I need the base plate on which the wet bench's small pneumatics are piped outside, then slid into its rear bay.

x runs from the machine's middle, y rearward from the regulator panels' face.

- Its thin sheet floor has four M4 nuts, at x −355 and 545, y 100 and 165, and closes an exhaust duct: no more holes.
- Three pump valves, at x 225, 325 and 425, y 135, each take two M4 × 12 screws through a 3 mm foot, at ±(17, −38) from its middle.
- A valve manifold takes two more at x 434 and 550, y 40, through a 4 mm foot.
- A PVC flowmeter stand and a PVC level-switch bar go left of the valves.

Hose grommets limit the room to x −396 to 567, a wiring lane to y 242. The load is about 3 kg, dry, at room temperature. 12 a year.

Everything stands on one flat plate, 925 × 238 mm, routed from 12 mm PVC. PVC because the flowmeter stand and the level bar are PVC and can be welded straight on. It fills most of the room between the grommets and ends 4 mm before the wiring lane.

The plate holds the valves' threads, so the thin floor needs only its four nuts. Eight M4 holes are tapped through: six for the pump valves and two for the manifold. The thickness suits these screws. An M4 × 12 passes a 3 mm foot and has 9 mm of thread in the plastic, over twice its diameter, and its tip still ends 3 mm short of the floor. In a plate of 8 mm it would press on the sheet.

Four plain holes of 4.5 mm lie over the floor's nuts, near the two ends, within a screwdriver's reach. The floor carries the 3 kg, so no ribs.

The model, in FreeCAD:

```python
"""Bay tray."""

import FreeCAD as App
import Part
from FreeCAD import Vector

CLEAR = {3: 3.4, 4: 4.5, 5: 5.5, 6: 6.6, 10: 11}
BAY_WALL_Y = 1088
BAY_PANEL_T = 12
BAY_TRAY = (-365, 560, 1338)
TRAY_SCREWS = tuple((x, y) for x in (-355, 545) for y in (1200, 1265))
BAY_FACE = BAY_WALL_Y + BAY_PANEL_T
PILOT_X = (225, 325, 425)
PILOT_Y = 1235
VALVE_PITCH = 19
DRYER_VALVES_AT = (492, 1140)


def row(pitch, count, middle=0):
    return [middle + pitch * (k - (count - 1) / 2) for k in range(count)]


def grid(across, up, nx=2, ny=2, at=(0, 0)):
    return [(x, y) for x in row(across, nx, at[0]) for y in row(up, ny, at[1])]


def holes(d, span, at=((0, 0),)):
    low, high = span
    return [Part.makeCylinder(d / 2, high - low, Vector(x, y, low)) for x, y in at]


def seen_from(origin, places):
    return [(x - origin[0], y - origin[1]) for x, y in places]


def manifold_screws(count, at=(0, 0)):
    return grid(count * VALVE_PITCH + 40, 0, 2, 1, at)


PILOT_HOLES = [(-17, 38), (17, -38)]

part = Part.makeBox(BAY_TRAY[1] - BAY_TRAY[0], BAY_TRAY[2] - BAY_FACE, BAY_PANEL_T, Vector(BAY_TRAY[0], 0, 0))
cuts = holes(4, (0, BAY_PANEL_T), [(x + u, PILOT_Y - BAY_FACE + v) for x in PILOT_X for u, v in PILOT_HOLES])
cuts += holes(4, (0, BAY_PANEL_T), seen_from((0, BAY_FACE), manifold_screws(4, DRYER_VALVES_AT)))
cuts += holes(CLEAR[4], (0, BAY_PANEL_T), seen_from((0, BAY_FACE), TRAY_SCREWS))

result = part.cut(cuts)
Part.show(result)
```
